- Closes the front of a spring cylinder that balances a robot's arm. Two nested compression springs push it outward while a rod pulls through its middle.
- Datum: the barrel's front face; inward is negative.
- Barrel: 300 mm outside; a 258 mm seat, 12 mm deep; twelve M8 threads on a 279 mm circle.
- Outer spring: 240 mm outside, 28 mm wire, ends at −10. Inner spring: 170 mm outside, 22 mm wire, ends at −20. Both must stay centred.
- A guide sleeve for the rod, 90.08 mm in diameter, is pressed through the centre.
- Force: 19 to 44 kN, at each stroke of the arm.
- The piston's stroke of about 160 mm moves air in and out.
- Dusty hall; 400 a year.

The springs press near the middle and the screws hold at the rim, so the head is a thick ring in bending. Taken as a ring 105 mm wide and 30 mm thick, it sees about 40 MPa at its bore under 44 kN. Each of the twelve M8 screws carries 3.7 kN.

Everything is round and shares one axis, so I turn it from C45 bar. A 300 mm flange, 20 mm thick, lies on the barrel, and a shallow spigot centres it in the seat. Inside, two steps of 182 and 124 mm enter the springs with 1 mm of play all round, and each spring rests on the face beside its step. The head is thickest, 52 mm, at the middle, which gives the pressed sleeve a long grip.

Four 6.6 mm holes on a 111 mm circle open inside the inner spring and let the air breathe. Open holes would draw the hall's dust in onto the greased rod, so each has a counterbore at its outer mouth, 8 mm wide and 5 mm deep, with a sintered bronze filter pressed in. The piston is loose in the barrel, so only the rod's own volume, 0.3 litre a stroke, passes them, and such small filters will do. Screw heads are sunk 8 mm into the flange. The fits are masked for painting, and the filters go in after it.

The springs never let go: even at rest they push the head with 19 kN, and it leaps out at whoever undoes its twelve screws. So it carries a plate on its front face, 50 mm square, between the vents and the screws: "Springs under load. Block the rod against its guide sleeve before undoing these screws." Grease could loosen a glued plate, so four grooved pins hold this one, in 3 mm holes 8 mm deep. The head is fitted with the plate uppermost.

CAD program (build123d, mm):

```python
"""Barrel head."""

import math
from dataclasses import dataclass
from build123d import *

X, Y, Z = Vector(1, 0, 0), Vector(0, 1, 0), Vector(0, 0, 1)
ORIGIN = Vector(0, 0, 0)


def polar(length, angle):
    return length * math.cos(math.radians(angle)), length * math.sin(math.radians(angle))


STOCK = 3  # on machined faces of castings
LEAD_IN = 0.8
SLIP = 0.04
CLEAR = {3: 3.4, 4: 4.5, 5: 5.5, 6: 6.6, 8: 9, 10: 11, 12: 13.5, 16: 17.5, 20: 22}
HEAD = {3: 5.5, 4: 7, 5: 8.5, 6: 10, 8: 13, 10: 16, 12: 18, 16: 24, 20: 30}  # ISO 4762
BARREL_D = 300
BARREL_CIRCLE = 279
BARREL_SEAT_D = 258
OUTER_SPRING, INNER_SPRING = (28, 240, 7.5, 650), (22, 170, 10.5, 595)  # wire, outside, active coils, free length: 19 kN upright, 44 kN at full reach


def facing(at, way):
    """The plane through a point whose z looks along way."""
    return Plane(origin=at, x_dir=X if abs(way.X) < 1e-6 else Y, z_dir=way)


def ring(at, way, circle, count, start=0.0):
    return [facing(at, way).from_local_coords((*polar(circle / 2, start + 360 * k / count), 0)) for k in range(count)]


def outline(corners):
    """A sketch through corners (u, v, radius)."""
    with BuildSketch() as sketch:
        Polygon(*[corner[:2] for corner in corners], align=None)
        for u, v, radius in corners:
            if radius:
                fillet(sketch.vertices().sort_by_distance((u, v, 0))[0], radius)
    return sketch.sketch


def oblong(u0, u1, v0, v1, radius):
    return [(u0, v0, radius), (u1, v0, radius), (u1, v1, radius), (u0, v1, radius)]


def station(axis, place):
    """The sketch plane across an axis: it shows y and z, x and z, or x and y."""
    return {"x": Plane.YZ.offset(place), "y": Plane.XZ.offset(-place), "z": Plane.XY.offset(place)}[axis]


def slab(axis, start, end, corners, edge=0, draft=0, faced=None):
    """An outline extruded from start to end along an axis, with draft from its middle and rounded edges.
    The end toward faced is bevelled past its stock, so that facing leaves a broken edge."""
    plane = station(axis, (start + end) / 2)
    with BuildPart() as part:
        if draft:
            extrude(plane * outline(corners), (end - start) / 2, both=True, taper=draft)
        else:
            extrude(plane.offset((start - end) / 2) * outline(corners), end - start)
        if edge:
            levels = part.edges().group_by(Axis(plane.origin, plane.z_dir))
            fillet(levels[0] + levels[-1], edge)
        if faced:
            chamfer(part.edges().group_by(Axis(ORIGIN, faced))[-1], STOCK + LEAD_IN)
    return part.part


def spun(at, way, corners):
    """A half section (radius, height, corner radius) revolved about way."""
    with BuildPart() as part:
        revolve(Plane.XZ * outline(corners), Axis.Z)
    return facing(at, way).location * part.part


def drum(at, way, d, start, end, edge=0):
    return spun(at, way, [(0, start, 0), (d / 2, start, edge), (d / 2, end, edge), (0, end, 0)])


@dataclass
class Pad:
    """A faced circle, from which a round spigot may stand out."""
    at: Vector
    way: Vector
    d: float
    high: float = STOCK + 1
    spigot: float = 0

    def tools(self):
        return [spun(self.at, self.way, oblong(self.spigot / 2, self.d / 2, 0, self.high, 0))]


@dataclass
class Flat:
    """A faced rectangle."""
    at: Vector
    way: Vector
    wide: float
    long: float
    high: float = STOCK + 1

    def tools(self):
        return [facing(self.at, self.way).location * slab("z", 0, self.high, oblong(-self.wide / 2, self.wide / 2, -self.long / 2, self.long / 2, 25))]


@dataclass
class Rest:
    """A rib on which a casting lies in one set-up, and which a later one mills off. It runs from at toward along."""
    at: Vector
    way: Vector
    along: Vector
    long: float
    high: float
    wide: float = 18

    @property
    def place(self):
        return Plane(origin=self.at, x_dir=self.along, z_dir=self.way).location

    def rib(self, behind, below):
        return self.place * slab("z", -below, self.high, oblong(-behind, self.long, -self.wide / 2, self.wide / 2, 0))

    def tools(self):
        return [self.place * slab("z", 0, self.high + 1, oblong(0, self.long + 1, -self.wide / 2 - 1, self.wide / 2 + 1, 0))]


@dataclass
class Seat:
    """A stepped bore, (diameter, depth) from its mouth inward. The diameters under fits get a finishing cut and a lead-in."""
    at: Vector
    way: Vector
    steps: list
    fits: tuple = ()
    cored: bool = True

    def tools(self):
        corners, top = [(0, 0.5, 0)], 0
        for d, depth in self.steps:
            mouth = d / 2 + LEAD_IN * (d in self.fits)
            corners += [(mouth, 0.5, 0)] * (top == 0) + [(mouth, -top, 0)] * (top > 0 or d in self.fits)
            corners += [(d / 2, -top - LEAD_IN, 0)] * (d in self.fits) + [(d / 2, -depth, 0)]
            top = depth
        return [spun(self.at, self.way, corners + [(0, -top, 0)])]

    def core(self):
        return [drum(self.at, self.way, d - 2 * STOCK, STOCK - depth, STOCK + 1) for d, depth in self.steps]


@dataclass
class Holes:
    """Drilled holes, depth to the end of the full diameter; tapped, counterbored, countersunk or reamed."""
    spots: list
    way: Vector
    d: float
    depth: float
    tap: int = 0
    thread: float = 0
    counterbore: tuple = ()
    countersink: float = 0
    reamed: bool = False

    @property
    def hole(self):
        """The drill's diameter."""
        return round(self.d - (0.2 if self.d < 13 else 0.5), 1) if self.reamed else self.d

    def tools(self):
        radius = self.d / 2
        mouth = [(radius, 0.5)]
        if self.tap:
            mouth = [(self.tap / 2, 0.5), (self.tap / 2, -self.thread), (radius, -self.thread)]
        if self.counterbore:
            wide, deep = self.counterbore
            mouth = [(wide / 2, 0.5), (wide / 2, -deep), (radius, -deep)]
        if self.countersink:
            mouth = [(self.countersink / 2 + 0.5, 0.5), (radius, radius - self.countersink / 2)]
        half = [(0, 0.5), *mouth, (radius, -self.depth), (0, -self.depth - 0.3 * self.d)]
        hole = spun(ORIGIN, Z, [(r, z, 0) for r, z in half])
        return [facing(spot, self.way).location * hole for spot in self.spots]

    def places(self, above=0):
        """Where the screws stand, with their heads so far above the mouth."""
        return [facing(spot + self.way * above, self.way).location for spot in self.spots]


def passing(spots, way, size, depth, sunk=0):
    return Holes(spots, way, CLEAR[size], depth + 1, counterbore=(HEAD[size] + 2, sunk) if sunk else ())


def machine(cuts):
    """Takes the machined features off the part that is being built."""
    for kind in (Rest, Flat, Pad, Seat, Holes):
        if tools := [tool for cut in cuts.values() if isinstance(cut, kind) for tool in cut.tools()]:
            add(tools, mode=Mode.SUBTRACT, clean=False)


EDGE_BREAK = 0.5


@dataclass
class Turned:
    """Steps (diameter, z at which it ends) outside and inside, from z = start upward; an inside diameter of 0 is solid.
    Leads are (z of an outer edge, depth) of the cones over which a lip seal goes on (DIN 3760); grooves are (diameter, floor's diameter, z, width)."""
    start: float
    outside: list
    inside: tuple = ()
    leads: tuple = ()
    grooves: tuple = ()

    def side(self, steps, sign):
        """(radius, z) along one side, with a chamfer on every edge that stands out."""
        def edge(d, z, inward):
            deep, long = next(((deep, 2 * deep) for at, deep in self.leads if at == z and sign > 0), (EDGE_BREAK, EDGE_BREAK))
            return [(d / 2 - sign * deep, z), (d / 2, z + inward * long)][::inward]

        points, low = [], self.start
        for k, (d, high) in enumerate(steps):
            before, after = (d > 0 and (not 0 <= n < len(steps) or sign * (d - steps[n][0]) > 2) for n in (k - 1, k + 1))
            blend = 1 if k and abs(d - steps[k - 1][0]) < 1 else 0
            points += edge(d, low, 1) if before else [(d / 2, low + blend)]
            points += edge(d, high, -1) if after else [(d / 2, high)]
            low = high
        return points

    def section(self):
        inside = self.side(self.inside or [(0, self.outside[-1][1])], -1)
        with BuildSketch() as half:
            add(outline([(r, z, 0) for r, z in self.side(self.outside, 1) + inside[::-1]]))
            for d, floor, z, wide in self.grooves:
                add(outline(oblong(*sorted((d / 2, floor / 2)), z, z + wide, 0)), mode=Mode.SUBTRACT)
        return Plane.XZ * half.sketch


HEAD_INSIDE = -10
SPRING_STEP = 10
OUTER_STEP_D, INNER_STEP_D = (outside - 2 * wire - 2 for wire, outside, *_ in (OUTER_SPRING, INNER_SPRING))
SLEEVE_D = 90
BARREL_HEAD = Turned(-32, [(INNER_STEP_D, HEAD_INSIDE - SPRING_STEP), (OUTER_STEP_D, HEAD_INSIDE), (BARREL_SEAT_D - 2 * SLIP, 0), (BARREL_D, 20)], [(SLEEVE_D, 20)])
FILTER = (8, 5)  # diameter and depth of the sintered bronze filter that is pressed into each vent after painting
WARNING_PLATE = Vector(0, 95, 20)  # middle of the plate, 50 mm square, which four grooved pins hold; it goes uppermost
BARREL_HEAD_CUTS = {"screws": passing(ring(Z * 20, Z, BARREL_CIRCLE, 12, 15), Z, 8, 20, sunk=8),
                    "vents": Holes(ring(Z * 20, Z, 111, 4, 45), Z, CLEAR[6], 21 - BARREL_HEAD.start, counterbore=FILTER),
                    "plate pins": Holes(ring(WARNING_PLATE, Z, 58, 4, 45), Z, 3, 8)}
profile = BARREL_HEAD
cuts = BARREL_HEAD_CUTS

with BuildPart() as part:
    revolve(profile.section(), Axis.Z)
    machine(cuts or {})

result = part.part
```
